This is the half of a lathe chuck jaw that touches the work, three per chuck and 4,500 a year. It bolts to a slide and must also fit turned end for end.

The datum is the joint's centre on the slide's flat seat. The seat is 33 mm wide and runs from 48 mm inward to 47 mm outward. It has a lengthwise tongue 12.70 wide and 2.8 high, a cross slot 19.05 wide and 4 deep, and two M12 holes 53.98 apart, threaded 18 deep.

The joint's centre can travel from 51 to 109 mm off the chuck's axis, with three jaws at 120 degrees. One way round they must grip 10 to 105 mm work, the other way 100 to 225 mm. Nothing may swing beyond 175 mm radius. Grip is 12 kN a jaw, possibly at the very tip. Chips and coolant.

Key, groove and screw holes are symmetric about the joint's centre, so the jaw reverses without any other part. It is 98 long. With a 10 mm wide nose and 30 degree bevels, three of them close to 5.8 mm, and at full travel they open to 120.

For large work there are two risers, each 12 high, at 28.5 inward and 8.5 outward of centre. Reversed, they hold 89 to 274 mm. The risers are hollowed to R90, with a relief at the foot for the grinding wheel. Serrations on ends and risers bite into the work.

At 53 high, 12 kN on the tip tries to lift the inner end. Taken about the seat's outer end, that is 12 × 54.4/74 = 8.8 kN on the inner screw, well within an M12. Counterbores sink both heads below the steps; screws 40 and 30 long each reach 15 into the slide.

The steps suit a drop forging. It is 16MnCr5, case-hardened, and ground from the joint outward.

The part in CadQuery (millimetres):

```python
"""Top jaw. z = 0 is its seat on the master jaw."""

from math import radians, tan
import cadquery as cq

SLOT_W = 33
FIT = 0.03
SCREW_SPACING = 53.98
KEY_W = 19.02
KEY_H = 2.8
TONGUE_W = 12.7
JOINT_DEPTH = 4
JOINT_PLAY, JOINT_RELIEF_W, JOINT_RELIEF = 0.03, 3, 1.2  # grinding reliefs beside the key
SCREW_CLEAR = 13.5
SCREW_SINK_D = 21
SCREW_L = (40, 30)
SCREW_REACH = 15
TOP_L, TOP_H, NOSE_W, NOSE_BEVEL, TAIL_W, TAIL_BEVEL = 98, 53, 10, 30, 14, 40  # ends and risers are ground from the key, not in the chuck
STEP_H, RISERS, RISER_R, LAND_FROM, LAND_H = 12, (-28.5, 8.5), 90, 22.5, 0.8
FOOT_AT, FOOT_W, FOOT_DEPTH, UNDERCUT_H, UNDERCUT = 3.5, 6, 1.5, 4, 1.5  # relief at the foot of a riser
SERRATION_W, SERRATION_DEPTH, SERRATION_PITCH, SERRATION_START = 2.5, 1, 7, 12
NOSE_SERRATIONS, TAIL_SERRATIONS, RISER_SERRATION = 6, 2, 6
JAW_W = SLOT_W - FIT
SCREW_X = (-SCREW_SPACING / 2, SCREW_SPACING / 2)


def mirrored(half):
    """A whole outline from its half on the +y side."""
    return half + [(x, -y) for x, y in reversed(half)]


def turned(profile):
    """A solid of revolution about Z from (radius, z) corners."""
    return cq.Workplane("XZ").polyline(profile).close().revolve(360, (0, 0, 0), (0, 1, 0))


def top_outline():
    end, side, nose, tail = TOP_L / 2, JAW_W / 2, tan(radians(NOSE_BEVEL)), tan(radians(TAIL_BEVEL))
    return mirrored([(-end, NOSE_W / 2), (nose * (side - NOSE_W / 2) - end, side),
                     (end - tail * (side - TAIL_W / 2), side), (end, TAIL_W / 2)])


r, low, near, far = RISER_R, -LAND_H, RISER_R - FOOT_AT + FOOT_W / 2, RISER_R - FOOT_AT - FOOT_W / 2
step = turned([(0, 0), (r - LAND_FROM, 0), (r - LAND_FROM, low), (far, low), (far, low - FOOT_DEPTH), (near, low - FOOT_DEPTH),
               (near, low), (r + UNDERCUT, low), (r + UNDERCUT, low + UNDERCUT_H), (r, low + UNDERCUT_H), (r, RISER_SERRATION),
               (r + SERRATION_DEPTH, RISER_SERRATION), (r + SERRATION_DEPTH, RISER_SERRATION + SERRATION_W),
               (r, RISER_SERRATION + SERRATION_W), (r, STEP_H), (0, STEP_H)])

jaw = (
    cq.Workplane("XY").polyline(top_outline()).close().extrude(TOP_H)
    .union(cq.Workplane("XY").rect(KEY_W, JAW_W).extrude(-KEY_H))
    .cut(cq.Workplane("XY").box(TOP_L, TONGUE_W + JOINT_PLAY, 2 * JOINT_DEPTH))
    .cut(cq.Workplane("XY").rarray(KEY_W + JOINT_RELIEF_W, 1, 2, 1)
         .box(JOINT_RELIEF_W, SLOT_W, JOINT_RELIEF, centered=(True, True, False)))
)
for k, x in enumerate(RISERS, 1):
    jaw = jaw.cut(step.translate((x + r, 0, TOP_H - k * STEP_H)))
for x, count in ((-TOP_L / 2, NOSE_SERRATIONS), (TOP_L / 2, TAIL_SERRATIONS)):
    jaw = jaw.cut(
        cq.Workplane("XY")
        .pushPoints([(x, 0, SERRATION_START + k * SERRATION_PITCH) for k in range(count)])
        .box(2 * SERRATION_DEPTH, SLOT_W, SERRATION_W)
    )
for x, length in zip(SCREW_X, SCREW_L):
    jaw = (
        jaw.copyWorkplane(cq.Workplane("XY", origin=(0, 0, TOP_H)))
        .pushPoints([(x, 0)])
        .cboreHole(SCREW_CLEAR, SCREW_SINK_D, TOP_H - length + SCREW_REACH)
    )

result = jaw
```
